Inside each of the crawler's drums a gearmotor hangs from the still rear axle, and this part joins the two. Datum: the face of the axle's flange. The motor's mounting plate has its face 276 ahead of it. Flange and plate will get spigots to suit your part, up to 14 long at the axle and 10 at the plate.

The gearmotor is 52 across. A heat jacket on it measures 56.6 and must stay inside your part. The whole drive slides into the drum through a 66 mm mouth, so nothing may stand out further, fastenings included.

The motor's reaction reaches 8 N m, and a drum that runs out pushes the front end sideways with up to 50 N. The space is sealed and dry. A humidity alarm sits on the axle's flange, inside your part, and must feel the drum's air. Both ends must come apart for repairs. 240 a year.

Between a 56.6 jacket and a 66 mouth, 60 x 1.5 tube fits: its 57 bore clears the jacket by 0.2 all round. It is drawn 6061, sawn to 276, drilled in a jig and anodised. The tolerances of stock tube can use up that 0.2, so a 56.8 plug must pass through each sawn length before it is drilled.

Each end has four 4.5 holes, 5 from the edge, for radial M4 button screws into the spigots. Their heads stand 2.2 high, so the drive measures 64.4 over them and passes the mouth with 0.8 to spare at each side. At 8 N m each screw carries 8,000 / 4 / 30 = 67 N.

The wall is far from its limit. The 50 N bends the tube with 50 x 276 / 3,930 = 3.5 MPa at its root, and about 4 MPa at the nearest openings; the torque adds 1 to 2 MPa of shear. The thin wall therefore also bears sixteen 16 mm openings, in four rings of four, through which the drum's air reaches the humidity alarm.

The model, in FreeCAD:

```python
"""Carrier tube. z = 0 is its end at the motor's plate; the axle's flange is at z = 276."""

import math

import FreeCAD as App
import Part
from FreeCAD import Vector

CLEARANCE = {2: 2.2, 2.5: 2.9, 3: 3.4, 4: 4.5, 5: 5.5, 6: 6.6}
TUBE_D, TUBE_WALL, TUBE_FROM, TUBE_TO = 60, 1.5, 28, 304
TUBE_SPIGOT = 10
VENT_D, VENTS_AT = 16, (40, 90, 170, 220)
TUBE_BORE = TUBE_D - 2 * TUBE_WALL
OVER = 1  # how far the cutters stand out of the tube


def radial(d, depth, z, count=4):
    """Cutters for holes round the tube, from its outside inward."""
    cutters = []
    for k in range(count):
        angle = 2 * math.pi * k / count
        outward = Vector(math.cos(angle), math.sin(angle), 0)
        base = outward * (TUBE_D / 2 - depth) + Vector(0, 0, z)
        cutters.append(Part.makeCylinder(d / 2, depth + OVER, base, outward))
    return cutters


length = TUBE_TO - TUBE_FROM
tube = Part.makeCylinder(TUBE_D / 2, length).cut(Part.makeCylinder(TUBE_BORE / 2, length))

holes = []
for z in (TUBE_SPIGOT / 2, length - TUBE_SPIGOT / 2):
    holes += radial(CLEARANCE[4], 2 * TUBE_WALL, z)
for z in VENTS_AT:
    holes += radial(VENT_D, 3 * TUBE_WALL, z)

result = tube.cut(holes)
Part.show(result)
```
